- Base of a welded steel stand, about 2.4 m high, that carries electrical cabinets of about 250 kg.
- Datum: the rear face of the stand's back wall, at its middle. Forward is the cabinets' side.
- Standing on the part: the back wall; side walls with outer faces 668 mm left and right, reaching 502 mm forward (480 mm at the bottom); two ribs behind the wall, 104 mm deep, at ±441 mm.
- Two fork pockets, 200 mm wide, lie on it at ±297 mm and run its full depth.
- The cabinets' weight acts about 0.2 m forward of the datum.
- A pull of 500 N forward at 2 m height must not tip the stand.
- Concrete floor, M16 anchors. 100 a year.

Walls, ribs and pockets need one flat surface to be welded to, so the foot is a single plate: 1,336 by 606 mm, the outline of what stands on it. S235 of 10 mm is laser cut, welded in and powder coated with the stand.

The cabinets alone do not hold the stand against the pull. About the front edge they give 250 × 9.81 × 0.3 = 740 N m, against 500 × 2 = 1,000 N m. The stand's own steel should make up the rest, but the plate is anchored as well. Even without that steel's weight, the rear anchors, 551 mm from that edge, would take only about 0.5 kN between them.

Four 18 mm holes sit 55 mm in from the edges. There they clear the side walls by 40 mm and lie outside pockets and ribs, so a drill and a socket reach them from above.

The model, in CadQuery:

```python
"""Stand foot."""

import cadquery as cq

FLOOR_T = 10
STAND_HALF = 668
STAND_FRONT = -1686
STAND_BACK = -1184
RIB_DEPTH = 104
STAND_DEPTH = STAND_BACK - STAND_FRONT

x0 = -STAND_DEPTH
x1 = RIB_DEPTH
y0 = -STAND_HALF
y1 = STAND_HALF
inset = 55

plate = (
    cq.Workplane("XY")
    .box(x1 - x0, y1 - y0, FLOOR_T, centered=False)
    .translate((x0, y0, 0))
    .edges("|Z")
    .fillet(4)
    .faces(">Z")
    .workplane(origin=(0, 0, 0))
    .pushPoints([(x, y) for x in (x0 + inset, x1 - inset) for y in (y0 + inset, y1 - inset)])
    .hole(18)  # floor anchors
)

result = plate
```
